- A suction plate hangs under a carriage on four vertical pins. This part, on top of a pin, carries the hanging load and lets the pin rise 25 mm.
- Datum: top face of the steel bush flange in which the pin slides.
- The pin is 16 mm in diameter with an M8 thread in its end. That end stands 2 mm above the datum while the plate hangs.
- The flange is 48 mm across. Four screw recesses of 7.5 mm lie on a 38 mm circle.
- With the carriage raised, the part enters a pocket 34 mm across. The pocket's ceiling is 38 mm above the datum, and the pin may then still rise its 25 mm.
- Over two of the four pins, the pocket breaks into a channel in which an air cylinder lies. With the carriage raised, the cylinder's underside is 34.25 mm above the datum and its near side 9.7 mm from the pin's axis. The edge between them is rounded to 9 mm.
- Worst load on one pin: 240 N, with a knock at every pick.
- Indoors, dusty, 5 to 40 °C.
- 40 a year.

This is a small stop that lands on a steel flange at every pick. I make it of free-cutting steel, drilled, countersunk and parted from bright bar, then blackened.

At 30 mm across, it stays just inside the flange's screw recesses, which begin 15.25 mm from the centre. It therefore lands on an unbroken ring. That ring has about 500 mm², so 240 N is only 0.5 N/mm².

The height is 10 mm. With the pin fully up, 3 mm remains under the pocket's ceiling.

A recess of 16.1 mm, 2 deep, drops over the pin's end and centres the cap. It is bored together with the stop face, so the two are square. An M8 countersunk screw holds the cap down without adding height. The top edge has a 3 mm chamfer. With the pin fully up, this keeps the cap 1.6 mm clear of the air cylinder's rounded edge, the tightest gap of all; a square edge would all but touch it.

CAD program (build123d, mm):

```python
"""Float cap."""

from build123d import *

LOW = (Align.CENTER, Align.CENTER, Align.MIN)
UP = (0, 0, 1)
DOWN = (0, 0, -1)
RIGHT = (1, 0, 0)
CLEAR = {3: 3.4, 4: 4.5, 5: 5.5, 6: 6.6, 8: 9, 10: 11}
SINK = 2.24  # ISO 10642 head over its thread
SLIP = 0.1
PIN_D, PIN_SEAT = 16, 2
CAP_D = 30
CAP_H = 10
CAP_EDGE = 3


def place(at, z_dir=UP, x_dir=None):
    return Plane(origin=at, z_dir=z_dir, x_dir=x_dir or (RIGHT if abs(z_dir[0]) < 1e-6 else UP)).location


def on(spots, z, z_dir=UP):
    return [place((x, y, z), z_dir) for x, y in spots]


def bore(places, d, depth):
    """Flat-bottomed holes of one size."""
    return [spot * Solid.make_cylinder(d / 2, depth, Plane.XY.offset(-depth)) for spot in places]


def sunk(places, d):
    """90 degree countersinks and lead-ins, d across at the face."""
    return [spot * Solid.make_cone(0, d / 2, d / 2, Plane.XY.offset(-d / 2)) for spot in places]


with BuildPart() as cap:
    Cylinder(CAP_D / 2, CAP_H, align=LOW)
    chamfer(cap.edges().sort_by(Axis.Z)[-1], CAP_EDGE)
    top = on([(0, 0)], CAP_H)
    add(bore(top, CLEAR[8], CAP_H) + sunk(top, SINK * 8), mode=Mode.SUBTRACT)
    add(bore(on([(0, 0)], 0, DOWN), PIN_D + SLIP, PIN_SEAT), mode=Mode.SUBTRACT)  # centres it on the pin

result = cap.part
```
